Under a welding positioner's table, a pinion shaft rises from a worm gearbox through a welded steel box. This boss holds the shaft's upper bearing and centres the gearbox. With z = 0 at the gearbox's mounting face, the box's floor plate ends at z = 11 and its deck lies from 71 to 83. The bearing is 80 mm across and 28 wide, from z = 54 to 82, carries 13 kN sideways and must be free to slide a little. The gearbox has a 79.98 mm register, 4 mm high. When the gearbox is taken off downward, the bearing and pinion must stay up. Grease and welding dust are about; 150 a year.

Bearing and gearbox must share one axis, so I give them one bore: 80.02 mm straight through, finished in a single pass after welding. The bearing's outer ring can slide in it, and the register fits with 0.04 mm of play.

The boss is 83 mm long, from the gearbox's face to the top of the deck, so it is welded into both plates and can't tip under the 13 kN. The pressure on the seat is 13,000 / (80 × 28) = 6 N/mm², easy for S235. At 110 mm outside, the wall is 15 mm, which resists weld shrinkage and leaves metal behind the groove.

That groove is 83.5 mm across and 2.65 wide, from z = 51. Its circlip lies 0.5 mm below the bearing and catches it when the gearbox is off. I turn the boss from hollow bar.

CAD program (FreeCAD, mm):

```python
"""Rotation pinion boss."""

import FreeCAD as App
import Part
from FreeCAD import Vector

CRADLE_TOP = 92
FLOOR_Z = 8
SEAT = (244, 120, 1)
TURN_DRIVE = dict(face=42, collar=(50, 6), bearing=(40, 80, 28),
                  circlip=(83.5, 2.5, 7))
BEARING_PLAY, BEARING_FLOAT, GROOVE_PLAY = 0.02, 0.5, 0.15  # the gearbox locates a pinion; its bearing's outer ring floats in H7, this far off the circlip
TURN_BOSS_D = 110
TURN_PINION_TOP = 139
TURN_BOX_Z = FLOOR_Z + SEAT[2]
TURN_DRIVE["reach"] = TURN_PINION_TOP - TURN_BOX_Z


def make_sleeve(d, bore, length, edge=1):
    sleeve = Part.makeCylinder(d / 2, length).cut(Part.makeCylinder(bore / 2, length))
    rims = [e for e in sleeve.Edges if isinstance(e.Curve, Part.Circle)]
    return sleeve.makeChamfer(edge, rims)


def bearing_z(drive):
    """Where a pinion's support bearing starts, from the gearbox's face."""
    return drive["reach"] - drive["face"] - drive["collar"][1] - drive["bearing"][2]


def circlip_groove(drive):
    """Diameter, start and width."""
    d, thick, _ = drive["circlip"]
    return d, bearing_z(drive) - BEARING_FLOAT - thick, thick + GROOVE_PLAY


TURN_BOSS = (TURN_BOSS_D, TURN_DRIVE["bearing"][1] + BEARING_PLAY, CRADLE_TOP - TURN_BOX_Z)
drive = TURN_DRIVE
sizes = TURN_BOSS

d, start, wide = circlip_groove(drive)
boss = make_sleeve(*sizes)
boss = boss.cut(Part.makeCylinder(d / 2, wide, Vector(0, 0, start)))

result = boss
Part.show(result)
```
